This piece closes the top, sides and air-inlet end of a power module 285 mm long that slides into a bay 106 wide and 78 high. Positions are x from the centre plane, y from the inlet end, z from the module's underside.

It lies on side faces at x ±51.4 and is screwed to M3 nuts there at y 35, 140 and 245, z 31, and at y 278, z 34 and 67. The lower case's end walls stop at z 24. The top may not pass z 76.5, and screw heads must lie flush.

About 7 l/s of air enters through the end wall, whose air openings may be 7 mm across at most to hold in radio noise. Two T-shaped keys of the bay, at x 29.7 and 42.9, reach 2 mm in: 9.5 wide above z 74, with a stem 4.6 wide down to z 71. The yearly number is 50,000.

The cover carries little load, so 0.8 mm galvanised DX51D is enough, pierced flat and then bent in a progressive die. It measures 104.4 over its sides.

The end wall hangs from the top by a bend, and its own side returns fold back to y 9.5, 0.3 mm short of the long skirts. Nothing needs welding.

For air I choose hexagons 5.75 across flats at a pitch of 6.6. The webs are 0.85, about one sheet thickness, which a punch can leave standing. The field is (5.75/6.6)² = 76% open. Its 112 cells give 32 cm², so 7 l/s passes at 2.2 m/s. Two small round holes complete the pattern.

The key notches are 10 wide above z 73.5, with a stem 5.2 wide down to z 70.4. They cut through the top bend to a depth of 2.4 mm. The ten screw holes are countersunk for undercut heads 0.7 high, which the sheet can hide.

The model, in CadQuery:

```python
"""Cover."""

from math import cos, radians
import cadquery as cq

HALF, LENGTH, HEIGHT = 51.4, 285, 76.5          # half the inside width
SHEET, COVER_T = 1.0, 0.8                       # each sheet bends on a radius of its own thickness
SKIRT_Z = 25.1
RETURN_Y = 9.5
RETURN_TOP = 73.3
HEX_PITCH, HEX_AF, HEX_TOP, HEX_ROWS, HEX_COLUMNS = 6.6, 5.75, 69.9, 8, 15
ROUND_D, ROUND_ROW = 3.6, 5
KEY_XS, KEY_W, KEY_Z, KEY_STEM, KEY_FOOT, KEY_Y = (4.5 * HEX_PITCH, 6.5 * HEX_PITCH), 10, 73.5, 5.2, 70.4, 2.4
SINK_D = 5.2
SINK_HOLE = 4.1
WALL_SCREWS = [(y, 31) for y in (35, 140, 245)]  # y, z
PANEL_SCREWS = [(278, z) for z in (34, 67)]      # y, z


def row(count, pitch, x=0, y=0):
    """Points along y, centred on x, y."""
    return [(x, y + (i - (count - 1) / 2) * pitch) for i in range(count)]


SIDES = (-1, 1)


def block(xs, ys, zs):
    """A box between two values on each axis."""
    return cq.Workplane().box(*(b - a for a, b in (xs, ys, zs))).translate(tuple(sum(v) / 2 for v in (xs, ys, zs)))


def folded(outer, inner, bends, t):
    """Sheet left between two blocks, with the selected edges of both rounded as bends."""
    return outer.edges(bends).fillet(2 * t).cut(inner.edges(bends).fillet(t))


t = COVER_T
side, flat = HALF + t, HALF - t

# top and side walls, cut back behind the front
cover = folded(
    block((-side, side), (KEY_Y, LENGTH), (SKIRT_Z, HEIGHT)),
    block((-HALF, HALF), (KEY_Y, LENGTH), (SKIRT_Z, HEIGHT - t)),
    "|Y and >Z", t,
)
cover = cover.cut(block((-side - t, side + t), (0, RETURN_Y + 0.3), (0, RETURN_TOP + 0.3)))

# bend from the top down to the front
cover = cover.union(folded(
    block((-flat, flat), (0, KEY_Y), (RETURN_TOP, HEIGHT)),
    block((-flat, flat), (t, KEY_Y), (RETURN_TOP, HEIGHT - t)),
    "|X and >Z and <Y", t,
))

# front with its side returns
cover = cover.union(folded(
    block((-side, side), (0, RETURN_Y), (SKIRT_Z, RETURN_TOP)),
    block((-HALF, HALF), (t, RETURN_Y), (SKIRT_Z, RETURN_TOP)),
    "|Z and <Y", t,
))

# openings in the front, drawn as z, x
rows = [row(HEX_COLUMNS - (i + 1) % 2, HEX_PITCH, HEX_TOP - i * HEX_PITCH * cos(radians(30))) for i in range(HEX_ROWS)]
rounds = [rows[ROUND_ROW].pop(i) for i in (0, -1)]
rows[0] = [p for p in rows[0] if all(abs(p[1] - x) > 1 for x in KEY_XS)]
front = cq.Plane(origin=(0, 0, 0), xDir=(0, 0, 1), normal=(0, 1, 0))

hexes = cq.Workplane(front).pushPoints(sum(rows, [])).polygon(6, HEX_AF / cos(radians(30))).extrude(KEY_Y)
holes = cq.Workplane(front).pushPoints(rounds).circle(ROUND_D / 2).extrude(KEY_Y)
cover = cover.cut(hexes).cut(holes)

for x in KEY_XS:
    head = cq.Workplane(front).center(KEY_Z + 3, x).rect(6, KEY_W).extrude(KEY_Y).edges("|Y").fillet(0.8)
    stem = (
        cq.Workplane(front).center(KEY_Z, x)
        .rect(2 * (KEY_Z - KEY_FOOT), KEY_STEM).extrude(KEY_Y)
        .edges("|Y").fillet(0.4)
    )
    cover = cover.cut(head.union(stem))

# countersunk screw holes in both walls
for s in SIDES:
    wall = cq.Workplane(cq.Plane(origin=(s * side, 0, 0), xDir=(0, 1, 0), normal=(s, 0, 0)))
    cover = (
        cover.copyWorkplane(wall)
        .pushPoints([(y, s * z) for y, z in WALL_SCREWS + PANEL_SCREWS])
        .cskHole(SINK_HOLE, SINK_D, 90, depth=SHEET)
    )

result = cover
```
